Inside the heel of a child's ankle brace, two countersunk screw heads lie under bare skin or a thin sock. Something must cover them.

- Surface: a smooth upright cylinder of 20 mm radius.
- Screw heads: 9 mm across and just under the surface, one 10.5 mm above the other.
- The shell's rim lies about 31 mm above the lower screw.
- The heel rubs and presses here at every step, with sweat.
- The screws must stay reachable for inspection.
- The heel has little room to spare.
- 20 a year.

Self-adhesive foam sheet does the whole job: it bends to the 20 mm radius by hand, needs no fastener, and peels off when the screws are to be checked.

I keep it at 1.5 mm, since the heads are already sunk and the pad only has to hide their edges. Anything thicker pushes the foot forward in the shell.

The piece is a plain rectangle, cut 36.5 mm tall and 23.3 mm wide; bent to the curve, it spans 22 mm straight across. It reaches from 6 mm below the lower screw's centre to just under the rim, so it covers both heads and has no upper edge in the middle of the heel. Across, it leaves about 7 mm of adhesive at each side of a head. With straight edges it can be cut with a knife and a rule.

The model, in CadQuery:

```python
"""Heel pad, bent as it lies in the heel. z runs up the cylinder's axis from the pad's lower edge, 6 mm below the lower screw's centre."""

import math
import cadquery as cq

FOAM_T = 1.5  # thickness of the foam sheet
HEEL_FACE = (32.3, 20)
HEEL_PAD_W, HEEL_PAD_LOW, HEEL_PAD_TOP = 22, -32, 4.5


def heel_pad_arc():
    return 2 * math.degrees(math.asin(HEEL_PAD_W / 2 / HEEL_FACE[1]))


radius = HEEL_FACE[1]
thickness = FOAM_T
arc = heel_pad_arc()
height = HEEL_PAD_TOP - HEEL_PAD_LOW

result = (
    cq.Workplane("XZ")
    .moveTo(radius - thickness / 2, height / 2)
    .rect(thickness, height)
    .revolve(arc, (0, 0, 0), (0, 1, 0))
)
```
